A lug on the steering knuckle enters a 17 mm slot on a strut's tube and is held by an M12 bolt across the slot. Design the plate that forms each side of that slot; both sides use the same plate, so 8,000 are needed a year.

Datum: the tube's axis, at the bolt's height. The tube is 52 mm across. The bolt lies 49.5 mm out. Ribs close the slot 20 mm above and 20 mm below the bolt, reach 45 mm out, and are welded to the plate, as is the tube. Other bolts set the knuckle's height, so this one needs at least 2 mm of freedom up and down. Cornering pulls 7.5 kN on the bolt, shared by two plates. Water and salt must not collect above the lower rib. Nothing may reach beyond 70 mm from the axis.

Each plate carries 3.75 kN in its own plane, so flat 3 mm S355 is enough, blanked and pierced in one stroke of a compound die and zinc plated with the housing.

The plate is 40 mm high to fill the space between the ribs. Its inner edge starts 24.6 mm from the axis, where the slot's side meets the round tube. The outer end tapers to a nose of 15 mm radius, about 62 mm out.

The eye is 14 mm wide and 17 mm high, which gives the bolt 2.5 mm up and down. At least 5.3 mm of metal is left round it.

A window 10 mm high at the lower rib, open from the tube to 35 mm out, drains the slot. It leaves 30 mm of edge to weld to the tube. With a 2.1 mm throat that is 63 mm², or 60 MPa on average, before the ribs help.

The model, in FreeCAD:

```python
"""Clevis cheek. The origin lies on the tube's axis at the bolt's height; x points out from the tube and y points down."""

from math import sqrt

import FreeCAD as App
import Part
from FreeCAD import Vector

TUBE_D = 52
BOLT_HOLE = 14
PLATE_T = 3
CLEVIS_L = 40
CLEVIS_GAP = 17
CHEEK_SHOULDER, CHEEK_PEAK, CHEEK_R = 48, 69, 15
CHEEK_FOOT = sqrt(TUBE_D**2 - CLEVIS_GAP**2) / 2  # each cheek is welded to the tube along 30 mm
WINDOW_X, WINDOW_L, WINDOW_R = 35, 10, 3  # drains the clevis at its lower rib
EYE_X, EYE_L = 49.5, 17

half = CLEVIS_L / 2
up = Vector(0, 0, PLATE_T)

window = Part.makeBox(2 * WINDOW_X, 2 * WINDOW_L, PLATE_T, Vector(-WINDOW_X, half - WINDOW_L, 0))
window = window.makeFillet(WINDOW_R, [e for e in window.Edges if e.BoundBox.ZLength > PLATE_T / 2])

outline = Part.makePolygon([
    Vector(CHEEK_FOOT, -half, 0),
    Vector(CHEEK_SHOULDER, -half, 0),
    Vector(CHEEK_PEAK, 0, 0),
    Vector(CHEEK_SHOULDER, half, 0),
    Vector(CHEEK_FOOT, half, 0),
    Vector(CHEEK_FOOT, -half, 0),
])
cheek = Part.Face(outline).extrude(up)
peak = max(cheek.Edges, key=lambda e: e.CenterOfMass.x)
cheek = cheek.makeFillet(CHEEK_R, [peak])

r = BOLT_HOLE / 2
s = (EYE_L - BOLT_HOLE) / 2
left, right = EYE_X - r, EYE_X + r
eye = Part.Wire([
    Part.Arc(Vector(right, s, 0), Vector(EYE_X, s + r, 0), Vector(left, s, 0)).toShape(),
    Part.LineSegment(Vector(left, s, 0), Vector(left, -s, 0)).toShape(),
    Part.Arc(Vector(left, -s, 0), Vector(EYE_X, -s - r, 0), Vector(right, -s, 0)).toShape(),
    Part.LineSegment(Vector(right, -s, 0), Vector(right, s, 0)).toShape(),
])

result = cheek.cut(window).cut(Part.Face(eye).extrude(up))
Part.show(result)
```
